- Closes the front of a robotic hand's palm; the fingers press objects against it.
- Datum: centre of the arm flange, x toward the thumb, y toward the back of the hand, z toward the fingertips.
- Lies on a flat frame, x = ±42.5, front face at y = -13, with M2 threads at (x, z): (-39.6, 99.7), (-17.7, 103.4), (2.9, 107.2), (24.1, 110.8), (39.6, 110.8), (-21, 81), (0, 84.8), (21, 88.5), (-39.6, 79.3), (-39.6, 59.6), (-21, 45.5), (0, 49.5), (-38.4, 27.3), (-3.9, 27.4).
- Finger hinges at x = -31.5, -10.5, 10.5, 31.5 and z = 115, 118.6, 122.2, 125.8; fingers, 18 mm wide, sweep 8 mm round them and spread 15° each way.
- The wrist ends at z = 24.3. The thumb's bracket reaches the line z = x + 26.8.
- The thumb passes 6.5 mm in front of the frame.
- Load: 60 N anywhere. No screw head may stand proud.
- Dry, indoors; 200 a year.

A flat plate with a stepped edge is quickly milled from 6061, then anodised dark. I make it 4 mm thick, so M2 cap heads, 2 mm high, sink 2.2 mm and still clamp on 1.8 mm.

The top edge steps with the fingers, 12 mm below each hinge, which leaves 4 mm to a finger that bends unspread. Spread by 15°, a bent finger's corner comes 8 x cos 15° + 9 x sin 15° = 10.1 mm below the hinge, and 1.9 mm remains. The foot stays 0.2 mm above the wrist, and the slanting edge 0.5 mm from the thumb's bracket.

Four pockets in the back, 2.2 mm deep, save weight between the rows of screws. Their 3.1 mm corners suit a 6 mm cutter. Engraved lines 0.3 mm deep leave at least 1.5 mm of floor. Taking 60 N on a clamped strip 13 mm long and wide, the stress is (60 x 13 / 8) / (13 x 1.5² / 6) = 20 MPa, which is little for this alloy. The front edges have a 0.4 mm chamfer, so that they don't cut what is held.

The part in CadQuery (millimetres):

```python
"""Palm plate."""

import cadquery as cq

PALM_HALF = 42.5
PALM_FRONT = -17
PALM_PLATE_T = 4
FRAME_FRONT = PALM_FRONT + PALM_PLATE_T
FINGER_PITCH = 21
FINGER_STEP = 3.6
LITTLE_Z = 115
KNUCKLE = 12
FINGERS = [((i - 1.5) * FINGER_PITCH, LITTLE_Z + i * FINGER_STEP) for i in range(4)]
PALM_FOOT, HEEL_Z, DIAGONAL = 24.5, 27.5, 27.5  # the cut corner runs along z = x + DIAGONAL
STRIP, GROOVE_Z, GROOVE_PITCH, GROOVE_DEPTH, PALM_EDGE = (-13.5, 17.8), 27.9, 5.18, 0.3, 0.4
PALM_SCREWS = [(-39.6, 99.7), (-17.7, 103.4), (2.9, 107.2), (24.1, 110.8), (39.6, 110.8), (-21, 81), (0, 84.8), (21, 88.5), (-39.6, 79.3),
               (-39.6, 59.6), (-21, 45.5), (0, 49.5), (-38.4, 27.3), (-3.9, 27.4)]
PLATE_POCKETS, PLATE_POCKET = [(-35.5, -25, 32, 97), (-17, -4, 33, 99), (4, 17, 53, 103), (25, 37, 72, 106)], 2.2
CLEAR = {1.4: 1.6, 2: 2.2, 3: 3.4, 5: 5.5}
SINK = {1.4: 2.5, 2: 4.2, 3: 6.2, 5: 9}
PALM_SINK = 2.2
MILL_R = 1.55
LARGE_R = 3.1


def at_y(y):
    return cq.Workplane("XZ", origin=(0, y, 0))


def stairs(half, drop):
    """The stepped line under the four fingers, from the index side to the little finger's."""
    points = []
    for i, (x, z) in reversed(list(enumerate(FINGERS))):
        points += [(half if i == 3 else x + FINGER_PITCH / 2, z - drop), (-half if i == 0 else x - FINGER_PITCH / 2, z - drop)]
    return points


def palm_grooves():
    """Two upright lines bound the smooth strip; level ones cross the fields beside it."""
    top = FINGERS[-1][1] - KNUCKLE
    lines = [((x, PALM_FOOT - 1), (x, top)) for x in STRIP]
    for z in (GROOVE_Z + k * GROOVE_PITCH for k in range(17)):
        if z < LITTLE_Z - KNUCKLE:
            lines.append(((-PALM_HALF - 1, z), (STRIP[0], z)))
        if z > STRIP[1] + DIAGONAL:
            lines.append(((STRIP[1], z), (min(PALM_HALF, z - DIAGONAL) + 1, z)))
    return lines


heel = [(HEEL_Z - PALM_FOOT - PALM_HALF, PALM_FOOT), (PALM_FOOT - DIAGONAL, PALM_FOOT)]
outline = [(PALM_HALF, PALM_HALF + DIAGONAL), *stairs(PALM_HALF, KNUCKLE), (-PALM_HALF, HEEL_Z), *heel]
plate = (
    at_y(FRAME_FRONT)
    .polyline(outline)
    .close()
    .extrude(PALM_PLATE_T)
    .edges("|Y")
    .filter(lambda e: e.Center().z > LITTLE_Z - KNUCKLE - 1)
    .fillet(MILL_R)
    .faces("<Y")
    .edges()
    .chamfer(PALM_EDGE)
)

for (x0, z0), (x1, z1) in palm_grooves():
    a, b = cq.Vector(x0, PALM_FRONT, z0), cq.Vector(x1, PALM_FRONT, z1)
    groove = (
        cq.Workplane(cq.Plane(origin=a, xDir=(0, 1, 0), normal=b - a))
        .polygon(4, 2 * GROOVE_DEPTH)
        .extrude((b - a).Length)
    )
    plate = plate.cut(groove)

# pockets between the rows of screws
for x0, x1, z0, z1 in PLATE_POCKETS:
    pocket = (
        at_y(FRAME_FRONT)
        .center((x0 + x1) / 2, (z0 + z1) / 2)
        .rect(x1 - x0, z1 - z0)
        .extrude(PLATE_POCKET)
        .edges("|Y")
        .fillet(LARGE_R)
    )
    plate = plate.cut(pocket)

result = (
    plate.copyWorkplane(at_y(PALM_FRONT))
    .pushPoints(PALM_SCREWS)
    .cboreHole(CLEAR[2], SINK[2], PALM_SINK)
)
```
